- Closes the rear window of a robot's base and carries all its outside connections.
- Datum: the window's centre, x across, y up. The window is 50 × 86 mm with 6 mm corners, in a flat 82 mm wide.
- The base has M4 threads at x ±31, y ±47. A 0.6 mm rubber gasket lies between.
- The foot's top is 57 mm below the centre; another fitting starts 68 mm above.
- To carry, as thread / flange / nut across flats: power socket M25 / 30 / 30; encoder socket M20 / 24 / 24; user socket M12 / 16 / 15; two air unions M8 / 12 / 10. All nuts sit inside the window.
- Socket shells must be earthed through the plate. Their flanges sit on rubber washers, so the nuts make the contact; a lead earths the power socket's shell to the base.
- Splashes and dust, IP54. Loads are hand forces at the plugs.
- 400 needed yearly.

Five fittings have to share a 50 mm wide window with room for their nuts. I put the two large sockets one above the other at x = −6, y = ∓19, the user socket at (15, 0) and the air unions at (17, ±34). Even with a corner pointing outward, every nut clears the window's edge by at least 1.3 mm.

The plate is 72 × 104 mm, so it laps the window by 11 mm at the sides and 9 mm at top and bottom for the gasket. It is 2 mm 5052-H32, cut by laser in one pass with all its holes. These are 0.3 mm over the threads, and 4.5 mm for the M4 screws. The metal stays bare, because paint or anodising would insulate the socket shells.

The model, in OpenSCAD:

```openscad
// Connector plate. z = 0 is its outer face and z runs into the base, so x runs to the left as seen from outside.

$fn = 96;

CLEAR_M4 = 4.5;

function corners(dx, dy) = [[dx, dy], [-dx, dy], [-dx, -dy], [dx, -dy]];

PANEL_PLAY = 0.3;
SOCKET_SIZE = [72, 104];
SOCKET_R = 2;
SOCKET_SCREWS = corners(31, 47);
SOCKET_T = 2;
BASE_POWER = [-6, -19];
BASE_ENCODER = [-6, 19];
BASE_USER = [15, 0];
BASE_AIR = [[17, -34], [17, 34]];

// Thread diameters of the fittings
POWER_SOCKET = 25;
ENCODER_SOCKET = 20;  // M23 with pins and M16 with female contacts, keyed opposite ways: neither takes the other's cable
USER_SOCKET = 12;
AIR_UNION = 8;

module holes(spots, d) {
    for (p = spots)
        translate(p) circle(d = d);
}

module rounded_rectangle(size, r) {
    offset(r = r) square(size - [2 * r, 2 * r], center = true);
}

linear_extrude(SOCKET_T)
    difference() {
        rounded_rectangle(SOCKET_SIZE, SOCKET_R);
        holes(SOCKET_SCREWS, CLEAR_M4);
        holes([BASE_POWER], POWER_SOCKET + PANEL_PLAY);
        holes([BASE_ENCODER], ENCODER_SOCKET + PANEL_PLAY);
        holes([BASE_USER], USER_SOCKET + PANEL_PLAY);
        holes(BASE_AIR, AIR_UNION + PANEL_PLAY);
    }
```
